Two folding propeller blades are held between a hub below and a plate above. This is the plate.

From the rotor's axis, the blade bolts (M8) stand at x = ±42. Four M5 screws at (±10, ±21) pull the plate down on two posts of the hub, each 32 mm long in x and 12 mm wide, centred at y = ±21. Under the plate, round each blade bolt, bears a spring washer 24 mm in diameter. Inside the washer stands a steel bush, 11.85 mm in diameter and level with the posts, on which the bolt clamps the plate. Nothing limits the height above.

At 2,300 rpm each blade pulls outward with 5.1 kN. The plate takes half of that, 2.55 kN at each bolt, in opposite directions. It must be light, since it turns, and must stand rain and spray. We build 2,000 rotors a year.

The two blade pulls oppose each other, so the plate is in effect a tie bar 84 mm between holes. I mill it from 7075-T6, 5 mm thick. Its outline, holes and slot are cut in one set-up, and the underside is then faced. Bare 7075 pits in rain and spray, so the finished plate is chromated, then painted black. The faces under the screw and bolt heads and those on the posts and bushes are masked from the paint: it would creep there, and the blade bolts would slacken.

In plan it is a cross. The long arms are about 30 mm wide at the blade bolts, which covers the 24 mm washers. The short arms cover the posts, 54 mm across.

A slot of 52 x 14 mm in the middle takes out about 10 g where the plate is wide. Its ends are the weakest section: about 19.6 x 5 mm is left, and 2,550 / 98 gives 26 MPa. Beside an 8.2 mm bolt hole it is about 23 MPa. Both are low for this alloy, which leaves room for fatigue.

The part in CadQuery (millimetres):

```python
"""Hub plate."""

import cadquery as cq

BLADE_PIVOT = 42
HUB_R = 15
HUB_PLATE_T = 5
HUB_SCREWS = (10, 21)
HUB_POST = (32, 12)
HUB_SLOT = (52, 14)

POST_OUT = HUB_SCREWS[1] + HUB_POST[1] / 2


def hub_plan():
    """Two eyes on a cross that covers the posts."""
    half = [(HUB_POST[0] / 2, POST_OUT), (HUB_POST[0] / 2, HUB_R + 2), (BLADE_PIVOT + HUB_R, HUB_R - 1)]
    right = half + [(x, -y) for x, y in reversed(half)]
    return cq.Workplane("XY").polyline(right + [(-x, -y) for x, y in right]).close()


plate = (
    hub_plan()
    .extrude(HUB_PLATE_T)
    .edges("|Z and (not (>X or <X or >Y or <Y))")
    .fillet(5)
    .edges("|Z and (>Y or <Y)")
    .fillet(4)
    .edges("|Z and (>X or <X)")
    .fillet(HUB_R - 2)
)

plate = (
    plate.faces(">Z")
    .workplane(origin=(0, 0, 0))
    .slot2D(*HUB_SLOT)
    .cutThruAll()
    .faces(">Z")
    .workplane(origin=(0, 0, 0))
    .rarray(2 * HUB_SCREWS[0], 2 * HUB_SCREWS[1], 2, 2)
    .hole(5.3)
    .faces(">Z")
    .workplane(origin=(0, 0, 0))
    .pushPoints([(BLADE_PIVOT, 0), (-BLADE_PIVOT, 0)])
    .hole(8.2)
)

result = plate
```
